This piece carries an angle sensor over the end of an ankle's roll shaft. Take the end face of the bearing block as zero and the shaft's axis as centre. The face is 52 mm wide and has four M3 threads, 7 mm deep, at ±21 mm both ways. On one side, square to that width, the shank begins to rise from the face 26.8 mm from the axis.

A lock nut of 32 mm diameter stands 6 mm out of the face and turns with the shaft, 15° each way. Beyond it a 6 mm magnet ends 9.5 mm above the face. The sensor board measures 49 × 22 mm, has two M2.5 holes 42 mm apart, and needs its underside 2 to 3 mm above the magnet. There is no load beyond knocks, but the board must stay centred. We build six a year.

The magnet sets the height. At 12 mm thick, the top face holds the board 2.5 mm above the magnet, in the middle of its range. A 34 mm bore runs right through and leaves 1 mm all round the turning lock nut.

The outline is 52 × 50 mm with 4 mm corners, so it stays within the block's width and, on its 50 mm, 1.8 mm short of the rising shank. Four 3.4 mm holes match the block's threads. Two M2.5 threads, 42 mm apart, take the board's screws; the M3 heads in the corners stay clear of the 22 mm wide board.

I mill it from 7075-T6 plate in two set-ups. The bore and all holes run along one axis, so they can be made in the same clamping, which keeps the board centred on the shaft to within the screws' play.

The model, in build123d:

```python
"""Roll cap. z runs along the roll axis from the ankle's centre; the block's end face, the brief's zero, lies at z = 153."""

import math
from build123d import *

ENCODER_HOLES = [(-21, 0), (21, 0)]
CLEARANCE = {2: 2.4, 2.5: 2.9, 3: 3.4, 4: 4.5, 5: 5.5, 6: 6.6, 8: 9}
CUT = Mode.SUBTRACT


def grid(us, vs):
    return [(u, v) for u in us for v in vs]


def rectangle(u0, u1, v0, v1, r=0):
    return [(u0, v0, r), (u1, v0, r), (u1, v1, r), (u0, v1, r)]


def spot(axis, u, v, w):
    """The point (u, v) across an axis, at w along it: (y, z) across x, (x, z) across y, (x, y) across z."""
    return Vector({"x": (w, u, v), "y": (u, w, v), "z": (u, v, w)}[axis])


def sketch(corners, axis="z", w=0):
    """A face from corners (u, v); a third figure is a corner's radius or, if negative, its chamfer."""
    points = [spot(axis, c[0], c[1], w) for c in corners]
    ends, edges = [], []
    for k, (p, corner) in enumerate(zip(points, corners)):
        size = corner[2] if len(corner) > 2 else 0
        back, on = (points[k - 1] - p).normalized(), (points[(k + 1) % len(points)] - p).normalized()
        half = math.radians(back.get_angle(on)) / 2
        reach = size / math.tan(half) if size > 0 else -size
        ends.append((p + back * reach, p + (back + on).normalized() * (size / math.sin(half) - size) if size > 0 else None, p + on * reach))
    for k, (start, middle, end) in enumerate(ends):
        if (start - ends[k - 1][2]).length > 1e-6:
            edges.append(Edge.make_line(ends[k - 1][2], start))
        if (end - start).length > 1e-6:
            edges.append(Edge.make_line(start, end) if middle is None else Edge.make_three_point_arc(start, middle, end))
    return Face(Wire(edges))


def slab(corners, axis, w0, w1, mode=Mode.ADD):
    """An outline extruded along an axis."""
    extrude(sketch(corners, axis, w0), amount=abs(w1 - w0), dir=spot(axis, 0, 0, w1 - w0).normalized(), mode=mode)


def rounds(profile, axis, spots, w, way, mode):
    """A profile (r, depth) revolved at each spot, from w along the axis."""
    tool = Solid.revolve(sketch(profile, "y"), 360, Axis.Z)
    add([tool.moved(Plane(spot(axis, u, v, w), z_dir=spot(axis, 0, 0, way)).location) for u, v in spots], mode=mode)


def bore(d, axis, spots, w0, w1, lead=0):
    """A through or flat-bottomed hole, with a lead-in chamfer at w0."""
    r, depth = d / 2, abs(w1 - w0)
    rounds([(0, 0), *([(r + lead, 0), (r, lead)] if lead else [(r, 0)]), (r, depth), (0, depth)], axis, spots, w0, w1 - w0, CUT)


def cleared(size, axis, spots, w0, w1):
    bore(CLEARANCE[size], axis, spots, w0, w1)


ROLL_Z, ROLL_HALF = (119, 153), 26  # the roll bearings' block, along their axis
ROLL_CAP_SCREWS = grid((-21, 21), (-21, 21))

z = ROLL_Z[1]
with BuildPart() as cap:
    slab(rectangle(-ROLL_HALF, ROLL_HALF, -ROLL_HALF + 1, ROLL_HALF - 1, 4), "z", z, z + 12)
    bore(34, "z", [(0, 0)], z + 12, z)
    cleared(3, "z", ROLL_CAP_SCREWS, z + 12, z)
    bore(2.5, "z", ENCODER_HOLES, z + 12, z)

result = cap.part
```
